A single suction cup lifts bags from a pallet. This is its rigid bell, between the air duct above and the foam lip below.

- Duct: flat underside with a 60 mm port, and four M6 threads on a 130 mm circle around it.
- Foam lip: a glued ring, 270 mm outside, 214 mm inside, 20 mm thick.
- A perforated screen, 200 mm across and 2.5 mm thick, keeps the bag out of the port. It has six holes for M5 × 12 screws on a 180 mm circle.
- The bag's skin must be able to bulge at least 35 mm into the bell before it meets the screen.
- Vacuum: 400 mbar below atmosphere. Bag: 50 kg, lifted with up to 1 g.
- The weight counts against the robot's payload.
- Dust, paper and woven bags. 200 a year.

The lip's 214 mm opening sets the lift: 0.036 m² × 40 kPa = 1440 N, against 981 N for the bag at 1 g. The bell's inside follows it at 214 mm.

Everything is round, so it is turned from a 6061 billet in few set-ups. A casting would need a pattern and could leak through pores. The wall is 8 mm and the roof 10 mm, and the piece weighs about 3 kg.

At the bottom the wall flares to a rim 260 mm across and 5 mm high. It gives the foam a glue face 23 mm wide, where the bare wall would offer 8.

Inside, 30 mm below the top, a broad step carries the screen. The metal above it is thick enough for M5 holes 14 mm deep that do not break through. Below the screen 39.5 mm remains for the bag. The 60 mm opening in the roof matches the duct's port, with the M6 screws around it.

The model, in build123d:

```python
"""Cup body."""

import math
from collections import namedtuple
from build123d import *

Bolts = namedtuple("Bolts", "circle count thread")
CLEARANCE = {3: 3.4, 4: 4.5, 5: 5.5, 6: 6.6, 8: 9, 10: 11, 12: 13.5, 16: 17.5, 24: 25}
PORT_D = 50
CUP_D = 230
CUP_RIM = 260
CUP_H = 72
CUP_WALL = 8


def facing(point, way):
    """A place on a face, with z along the face's outward normal."""
    return Pos(*point) * {"+z": Rot(0, 0, 0), "-z": Rot(180, 0, 0), "+y": Rot(-90, 0, 0), "-y": Rot(90, 0, 0), "+x": Rot(0, 90, 0), "-x": Rot(0, -90, 0)}[way]


def polar(r, degrees):
    return r * math.cos(math.radians(degrees)), r * math.sin(math.radians(degrees))


def ring(place, bolts):
    return [place * Pos(*polar(bolts.circle / 2, (k + 0.5) * 360 / bolts.count)) for k in range(bolts.count)]


def down(z=0):
    return facing((0, 0, z), "-z")


Holes = namedtuple("Holes", "places d depth kind through")


def tapped(places, thread, depth, through=False):
    return Holes(places, thread, depth, "tap", through)


def drilled(places, d, depth, through=True):
    return Holes(places, d, depth, "drill", through)


def passing(places, thread, depth):
    return drilled(places, CLEARANCE[thread], depth)


CUP_BOLTS = Bolts(130, 4, 6)
MESH_BOLTS = Bolts(180, 6, 5)


def outline(points):
    return Face(Wire.make_polygon(points))


def turned(profile, place=Location(), mode=Mode.ADD):
    """Revolves (r, z) points about the z axis of a place."""
    revolve(place * (Plane.XZ * outline(profile)), place.z_axis, mode=mode)


def cut_holes(*patterns):
    add([place * down() * Solid.make_cylinder(holes.d / 2, holes.depth + 2 * holes.through) for holes in patterns for place in holes.places], mode=Mode.SUBTRACT)


def lathe_part(profile, *patterns):
    with BuildPart() as part:
        turned(profile)
        if patterns:
            cut_holes(*patterns)
    return part.part


CUP_ROOF = 10
MESH_Z = -30
CUP_PROFILE = [(PORT_D / 2 + 5, 0), (PORT_D / 2 + 5, -CUP_ROOF), (80, -CUP_ROOF), (80, MESH_Z), (CUP_D / 2 - CUP_WALL, MESH_Z), (CUP_D / 2 - CUP_WALL, -CUP_H),
               (CUP_RIM / 2, -CUP_H), (CUP_RIM / 2, 5 - CUP_H), (CUP_D / 2, 5 - CUP_H), (CUP_D / 2, -2), (CUP_D / 2 - 2, 0)]
CUP_HOLES = dict(duct=passing(ring(down(-CUP_ROOF), CUP_BOLTS), 6, CUP_ROOF), mesh=tapped(ring(down(MESH_Z), MESH_BOLTS), 5, 14))

result = lathe_part(CUP_PROFILE, *CUP_HOLES.values())
```
